- Carries both front castors of a 110 kg floor robot under its steel base plate.
- Datum: centre plane and floor. The base plate's underside is at 160 mm, and the part is joined to it for good.
- Castor top plates, 70 x 70 mm, sit at 100 mm, centred 100 mm to each side. Each has four M6 holes on a 54 mm square. Their nuts must be reachable from the front.
- A steel bracket for the bumper is fixed for good to each outer side, at 148 mm from the centre plane.
- Load: 750 N on the pair under full braking. At a floor joint one castor may take it all for an instant.
- Wet floor, neutral detergent.
- 1,000 a year.

The part has to fill 60 mm between castors and base, and offer a side face at 148 mm for the brackets. A channel does both: a flat floor 76 mm deep, with a flange turned up at each end to the base plate. It is one laser-cut blank with two bends in S235, which welds to the base and is powder coated with it. The channel stays open in front, so a spanner reaches the nuts.

The worst case is 750 N on one castor. Taking the floor as a strip resting on its flanges, I get 26 Nm at the inner pair of holes. There 63 mm of width is left, so 4 mm plate sees 155 MPa against a yield of 235. In 3 mm it would see 276 and bend.

The eight holes are 6.6 mm, plain clearance for M6.

The model, in FreeCAD:

```python
"""Castor bridge. z = 0 is the channel's underside, on the castors' top plates, 100 mm above the ground; y = 0 is the middle of its depth."""

import FreeCAD as App
import Part
from FreeCAD import Vector

SIDES = (1, -1)  # left, right
CLEAR = {3: 3.4, 4: 4.5, 5: 5.5, 6: 6.6, 8: 9}  # ISO 273 clearance holes
STEEL_T = 4
BASE_Z = 160
CASTOR_X = 100
CASTOR_H = 100
CASTOR_HOLES = 54
BRIDGE = (296, 76)


def both(points):
    """The points, and their mirror images on the right side."""
    return [(s * p[0], *p[1:]) for s in SIDES for p in points]


def corners(size, at=(0, 0)):
    """The four points of a rectangular hole pattern."""
    return [(at[0] + a * size[0] / 2, at[1] + b * size[1] / 2) for a in SIDES for b in SIDES]


def holes(points, d, depth=20):
    """Holes that reach half their depth to each side of the points."""
    return [Part.makeCylinder(d / 2, depth, Vector(x, y, -depth / 2)) for x, y in points]


def round_bend(shape, x, z, radius):
    """Rounds the two edges along y at -x and x, at height z."""
    edges = [
        e for e in shape.Edges
        if abs(abs(e.CenterOfMass.x) - x) < 0.01 and abs(e.CenterOfMass.z - z) < 0.01
    ]
    return shape.makeFillet(radius, edges)


CASTOR_SCREW_PLACES = both(corners((CASTOR_HOLES, CASTOR_HOLES), (CASTOR_X, 0)))

w, depth = BRIDGE
height = BASE_Z - CASTOR_H
inner_w = w - 2 * STEEL_T

part = Part.makeBox(w, depth, height, Vector(-w / 2, -depth / 2, 0))
part = part.cut(Part.makeBox(inner_w, depth + 2, height, Vector(-inner_w / 2, -depth / 2 - 1, STEEL_T)))

# The inside radius of the bends is the sheet's thickness
part = round_bend(part, inner_w / 2, STEEL_T, STEEL_T)
part = round_bend(part, w / 2, 0, 2 * STEEL_T)

part = part.cut(holes(CASTOR_SCREW_PLACES, CLEAR[6]))

result = part
Part.show(result)
```
